An action camera of up to 120 g rides on the sloping nose of a racing quadcopter, and this small part is its seat. It spans two side plates, each 2 mm thick and held 29 mm apart by spacers, and is located by one slot in each of them, 9.6 x 1.6 mm. At full thrust the camera presses with 9 N. The side plates are screwed together after it is in place; 2,000 are needed a year.

A 1.5 mm sheet suits the slots, so the question is whether it is strong enough. With 9 N in the middle of a 29 mm span, a plate 18 mm long sees 9 x 29 / 4 / (18 x 1.5² / 6) = 10 MPa. Phenolic laminate carries that easily, and it is routed flat.

One tab on each side, 9.5 mm long, enters its slot and ends flush with the side plate's outer face, so nothing sticks out. The width over the shoulders is 29.08 mm against 29 for the spacers. The side plates therefore pinch the part when they are screwed up, and it neither rattles nor needs fasteners.

Relief circles of 0.8 mm radius beside the tabs clear the router's corner radius, so the shoulders bear fully. A 0.3 mm chamfer round the upper edge guides the tabs in.

The part in CadQuery (millimetres):

```python
"""Roof plate."""

import cadquery as cq

MEDIUM = 2
THIN = 1.5
TAB_LEAD_IN = 0.3
TAB_RELIEF_R = 0.8
BAY = 29  # between the side plates
PINCH = 0.08
CROSS_W = BAY + PINCH
ROOF_TAB = 9.5
ROOF_L = 18

# one quarter of the plate, with its corner, tab relief and half tab
quarter = (
    cq.Workplane("XY")
    .lineTo(ROOF_L / 2, 0)
    .lineTo(ROOF_L / 2, CROSS_W / 2 - 1)
    .tangentArcPoint((-1, 1))
    .lineTo(ROOF_TAB / 2 + 2 * TAB_RELIEF_R, CROSS_W / 2)
    .threePointArc(
        (ROOF_TAB / 2 + TAB_RELIEF_R, CROSS_W / 2 - TAB_RELIEF_R),
        (ROOF_TAB / 2, CROSS_W / 2),
    )
    .lineTo(ROOF_TAB / 2, BAY / 2 + MEDIUM - 0.5)
    .tangentArcPoint((-0.5, 0.5))
    .lineTo(0, BAY / 2 + MEDIUM)
    .close()
    .extrude(THIN / 2, both=True)
)

roof = (
    quarter
    .mirror("YZ", union=True)
    .mirror("XZ", union=True)
    .faces(">Z")
    .edges()
    .chamfer(TAB_LEAD_IN)
)

result = roof
```
